- Purpose: stiffen the free rim of a vibratory feeder bowl, most of all toward its outlet, where the rim is cut through.
- Bowl wall: 2 mm stainless sheet, outside radius 214.5 mm, 147 mm high.
- Angles run counterclockwise about the bowl axis. The rim is open from 58° to 92°. The stiffening is wanted from about 130° to 330°.
- The inside must stay smooth for the parts, and nothing may rise above the rim.
- The bowl twists ±0.15° at 50 Hz, so added mass should be small.
- Yearly need: 10, each permanently fixed to its bowl.

Parts slide along the inside, so the stiffening goes outside. A folded rim would stiffen too, but it is hard to form on a rolled cylinder and would stand out all the way round. A second layer of 2 mm stainless, welded on, doubles the wall where it is wanted.

The strip is laser-cut flat and rolled to an inside radius of 214.7 mm, which leaves 0.2 mm to slip it over the wall. It covers 200°, about 753 mm of sheet.

Its upper edge is level with the rim. The depth falls evenly from 70 mm at the end near the outlet to 20 mm at the far end. That puts most of the metal toward the outlet, though the 38° of rim between the strip and the cut stay single, and saves over a third of the mass of a strip 70 mm deep throughout. The taper is a straight cut in the flat.

The model, in CadQuery:

```python
"""Bowl band, about the bowl's axis. A strip round the rim, whose lower edge climbs counterclockwise.
The +x axis here is the brief's 130 degrees, and the rim is at z = 70."""

import cadquery as cq

BOWL_R = 212.5
BOWL_WALL = 2
BAND_R = BOWL_R + BOWL_WALL + 0.2
BAND_ANGLE = 200
BAND_H = (70, 20)


def long(pair):
    return pair[1] - pair[0]


def ring(inner, t, height, angle=360):
    """A rolled sheet; it starts on the +x axis and runs counterclockwise."""
    return (
        cq.Workplane("XZ")
        .moveTo(inner, 0)
        .rect(t, height, centered=False)
        .revolve(angle, (0, 0, 0), (0, 1, 0))
    )


path = cq.Wire.makeHelix(long(BAND_H[::-1]) * 360 / BAND_ANGLE, long(BAND_H[::-1]), BAND_R + BOWL_WALL / 2)
below = (
    cq.Workplane("XZ")
    .moveTo(BAND_R + BOWL_WALL / 2, -BAND_H[0] / 2)
    .rect(10, BAND_H[0])
    .sweep(cq.Workplane(obj=path), isFrenet=True)
)
band = ring(BAND_R, BOWL_WALL, BAND_H[0], BAND_ANGLE).cut(below)

result = band
```
